- Keeps a boat's battery from sliding aft when the boat is carried bow up.
- Datum: tray floor, at the plane of the stop's forward face.
- Pad on that face: 44 wide, 34 high, 4 mm thick, centred 26 mm above the floor. The battery bears on it.
- Tray: two M4 nuts, 19 mm aft of the datum, 12 mm each side of the centreline.
- Control box: its underside is 8 mm above the floor and starts 8 mm aft of the datum. Its two forward rubber mounts, 10 mm across, stand on the floor 15 mm aft of the datum, 28 mm each side of the centreline.
- Push: 25 N, the battery's whole weight.
- Dry but possibly humid hull; 100 a year.

The nuts lie under the control box, so the stop needs a low foot reaching aft and an upright face. A bent angle of 5052 sheet gives both from one cut and one bend.

The face is 44 mm high and 44 mm wide, to back the whole pad. The foot is 30 mm long, with two 4.5 mm holes for the M4 screws. At 3.04 mm thick, plus 2.2 mm for a button head, it leaves 2.8 mm under the box. The foot passes between the box's mounts with 1 mm to spare on each side.

The battery's push bends the upright by 25 × 26 = 650 N mm. Its section modulus is 44 × 3.04² / 6 = 68 mm³, so the stress is about 10 MPa. That leaves a large reserve for jolts. The inside bend radius is 4 mm, and the curve ends before the screw heads begin.

CAD program (CadQuery, mm):

```python
"""Battery stop. An angle whose foot lies aft under the control box; the origin is the heel of its padded face."""

import cadquery as cq

M4_CLEAR = 4.5
SIDE_PAD_L = 44
ANGLE_L, ANGLE_H, ANGLE_T, ANGLE_R, ANGLE_SCREWS = 30, 44, 3.04, 4, [(-19, -12), (-19, 12)]

stop = (
    cq.Workplane("XZ")
    .polyline([(-ANGLE_L, 0), (0, 0), (0, ANGLE_H), (-ANGLE_T, ANGLE_H), (-ANGLE_T, ANGLE_T), (-ANGLE_L, ANGLE_T)])
    .close()
    .extrude(SIDE_PAD_L / 2, both=True)
    .edges(cq.selectors.NearestToPointSelector((0, 0, 0)))
    .fillet(ANGLE_R + ANGLE_T)
    .edges(cq.selectors.NearestToPointSelector((-ANGLE_T, 0, ANGLE_T)))
    .fillet(ANGLE_R)
    .faces("<Z")
    .workplane(origin=(0, 0, 0))
    .pushPoints(ANGLE_SCREWS)
    .hole(M4_CLEAR)
)

result = stop
```
